Every mitre gear in the desk's hand drive needs a bearing that takes its side load and its thrust. Measure from the point where the two shafts cross, along the gear's axis. The gear's flat back, 19 mm across, lies at 14.0 mm; behind it a steel hub of 12 mm runs to 20.7 mm. The zinc housing is cast in two halves that close round the axis. It has a 15 mm bore ending at 21 mm, and in front of that a recess 21.8 mm across, whose back will be shaped to your part. Allow 0.05 mm of end play. Winding gives about 200 N sideways and 50 N of thrust at one turn a second; someone forcing the crank at a stop gives 1,600 N and 400 N, standing still. Grease is packed once, for life. Six a desk, 120,000 a year.

One moulded piece can be both journal and thrust washer. Acetal suits slow running on steel in grease. Pressure on the 12 mm hub is about 200/(12 x 6.7) = 2.5 MPa when winding and 20 MPa when forced at standstill.

The bore is 12.2 mm, a running fit on the hub. The body is 15 mm outside, so the housing halves hold it, and it ends flush with them at 21 mm. Its front face lies at 14.05 mm, which sets the end play against the gear.

The flange is 20 mm across, a little wider than the gear's back, and 1.5 mm thick at its rim. Its rear face is a 20° cone. When the split housing closes, the cone seats all round, and it also thickens the flange towards the body, where thrust would bend it. All faces are turned shapes, so the mould opens along the axis without slides.

The part in FreeCAD (millimetres):

```python
"""Flange bush."""

from math import radians, tan
import FreeCAD as App
import Part
from FreeCAD import Vector

GEAR_BACK = 14
HUB_D = 12
CASE_OUT = 21
BUSH_D = 15
BUSH_FLANGE_D = 20
BUSH_FLANGE_T = 1.5
BUSH_CONE = 20
HUB_PLAY = 0.2
END_PLAY = 0.05
BUSH_FACE = GEAR_BACK + END_PLAY


def bush_body():
    """A bush along -z. Its flange has a conical back, which seats all round in the split casting."""
    r, flange, slope = BUSH_D / 2, BUSH_FLANGE_D / 2, tan(radians(BUSH_CONE))
    back = BUSH_FACE + BUSH_FLANGE_T
    cone_h = (flange - r) * slope
    shank = Part.makeCylinder(r, CASE_OUT - BUSH_FACE, Vector(0, 0, -CASE_OUT))
    cone = Part.makeCone(r, flange, cone_h, Vector(0, 0, -back - cone_h))
    rim = Part.makeCylinder(flange, BUSH_FLANGE_T, Vector(0, 0, -back))
    return shank.multiFuse([cone, rim]).removeSplitter()


bore = Part.makeCylinder((HUB_D + HUB_PLAY) / 2, CASE_OUT, Vector(0, 0, -CASE_OUT - 1))
bush = bush_body().cut(bore)

result = bush
Part.show(result)
```
